Please design the repeating sheet of a stepper motor's stator. The finished stack is 31 mm long; 61 of these go into each motor, so 6.1 million a year. A separate end sheet closes the stack.

From the motor axis: the rotor is 25.9 mm in diameter with 50 teeth. Side load, fits and magnet pull can shift it 0.055 mm towards the bore. Eight coils, one to a pole, are wound in place by a needle that carries 0.41 mm wire between the poles. Four M3 screws pass through on a 31 mm square. The outside is 42.3 mm square, and the end caps centre on the corners with a 50.5 mm register.

The field alternates at up to 500 Hz. The stack must hold together for honing and winding, before any screw is fitted.

At 500 Hz the iron has to be thin, and at millions a year it has to come from a progressive die: M400-50A, 0.5 mm thick.

The bore is 26.06 mm, a gap of 0.08 mm, which leaves 0.025 mm after the rotor's worst shift. Each of the eight poles has six teeth at the rotor's 7.2 degree pitch, cut by five grooves 0.75 mm deep.

Pole bodies are 3 mm wide and the yoke is 2 mm at the flats, which leaves the rest of the slot to the coils. Neighbouring shoes stand 1.36 mm apart to let the needle in.

Eight half-sheared pegs, 1.5 mm across and 0.25 mm high, lock each sheet to the next with 0.02 mm of grip. They sit towards the corners, outside the slots, where the yoke is wider than at the flats. The corners lie on a 50.49 mm circle to fit the caps, and the screw holes are 3.4 mm. The bore and the corners are drawn at their finished sizes: the die leaves stock on both, and the locked stack is honed and ground to them.

The model, in FreeCAD:

```python
"""Stator lamination."""

import FreeCAD as App
import Part
from FreeCAD import Vector
from math import cos, hypot, radians, sin, tan

FRAME = 42.3  # square, across the flats
HOLE_PITCH = 31
REGISTER_D = 50.5
TIE_HOLE_D = 3.4
SHEET = 0.5
STACK_D = REGISTER_D - 0.01  # ground corners
STACK_EDGE_R = 1.5
ROTOR_D, AIR_GAP = 25.9, 0.08  # side load, fits and the magnets' pull together take 0.055 of the gap
POLES, POLE_TEETH, ROTOR_TEETH = 8, 6, 50
GROOVE_W, GROOVE_ROOT, GROOVE_DEPTH = 0.94, 0.7, 0.75  # between the teeth
YOKE, POLE_W = 2, 3
SHOE_ROOT, SHOE_TIP, MOUTH = 14.7, 14.3, 1.36  # pole shoe, and the winding needle's way between two
SLOT_R = 0.3
LOCK_D, LOCK_H, LOCK_GRIP = 1.5, 0.25, 0.02  # half-sheared pegs that lock sheet to sheet
LOCK_X, LOCK_Y = 18.7, 11.3
BORE_D = ROTOR_D + 2 * AIR_GAP
TOOTH_ANGLE = 360 / ROTOR_TEETH
POLE_ANGLE = 360 / POLES
SLOT_FLOOR = FRAME / 2 - YOKE
TIE_POINTS = [(x * HOLE_PITCH / 2, y * HOLE_PITCH / 2) for x, y in ((1, 1), (-1, 1), (-1, -1), (1, -1))]
Z = Vector(0, 0, 1)


def turned(point, angle):
    c, s = cos(radians(angle)), sin(radians(angle))
    return (point[0] * c - point[1] * s, point[0] * s + point[1] * c)


STATOR_LOCKS = [turned((LOCK_X, side * LOCK_Y), 90 * k) for k in range(4) for side in (-1, 1)]
STATOR_GROOVES = [POLE_ANGLE * p + TOOTH_ANGLE * (k - POLE_TEETH / 2) for p in range(POLES) for k in range(1, POLE_TEETH)]


def slot_side():
    """Shoe tip, shoe root, pole foot and corner of the slot beside the pole on +x."""
    tip = turned((SHOE_TIP, -MOUTH / 2), POLE_ANGLE / 2)
    x, y = SLOT_FLOOR, POLE_W / 2
    return [tip, (SHOE_ROOT, y), (x, y), (x, x * tan(radians(POLE_ANGLE / 2)))]


def whole_slot(side):
    """That side, and its mirror image on the next pole."""
    return side + [turned((x, -y), POLE_ANGLE) for x, y in side[-2::-1]]


SLOT = whole_slot([turned((BORE_D / 2 - 0.6, -MOUTH / 2), POLE_ANGLE / 2), *slot_side()])


def groove(way):
    """The gap between two teeth, from a face at x = 0 into the iron on that side."""
    flare = (GROOVE_W - GROOVE_ROOT) / 2
    side = [(-way * GROOVE_DEPTH, way * (GROOVE_W / 2 + flare)), (way * GROOVE_DEPTH, way * GROOVE_ROOT / 2)]
    return [(x, -y) for x, y in side] + side[::-1]


def prism(points):
    """A polygon through the thickness of the sheet."""
    corners = [Vector(x, y, 0) for x, y in points]
    return Part.Face(Part.makePolygon(corners + corners[:1])).extrude(Z * SHEET)


def upright_edges(shape):
    return [e for e in shape.Edges if e.BoundBox.ZLength > SHEET / 2]


def stator_sheet():
    blank = Part.makeBox(FRAME, FRAME, SHEET, Vector(-FRAME / 2, -FRAME / 2, 0))
    blank = blank.common(Part.makeCylinder(STACK_D / 2, SHEET))
    blank = blank.makeFillet(STACK_EDGE_R, upright_edges(blank))
    blank = blank.cut(Part.makeCylinder(BORE_D / 2, SHEET))

    slot = prism(SLOT)
    corners = [e for e in upright_edges(slot) if hypot(e.CenterOfMass.x, e.CenterOfMass.y) > SHOE_ROOT]
    slot = slot.makeFillet(SLOT_R, corners)
    slots = [slot.rotated(Vector(), Z, POLE_ANGLE * p) for p in range(POLES)]

    gap = prism(groove(1)).translated(Vector(BORE_D / 2, 0, 0))
    grooves = [gap.rotated(Vector(), Z, angle) for angle in STATOR_GROOVES]

    tie_holes = [Part.makeCylinder(TIE_HOLE_D / 2, SHEET, Vector(x, y, 0)) for x, y in TIE_POINTS]
    return blank.cut(slots).cut(grooves).cut(tie_holes)


sheet = stator_sheet()
sheet = sheet.cut([Part.makeCylinder(LOCK_D / 2, LOCK_H, Vector(x, y, 0)) for x, y in STATOR_LOCKS])
sheet = sheet.fuse([Part.makeCylinder((LOCK_D + LOCK_GRIP) / 2, LOCK_H, Vector(x, y, SHEET)) for x, y in STATOR_LOCKS])

result = sheet.removeSplitter()
Part.show(result)
```
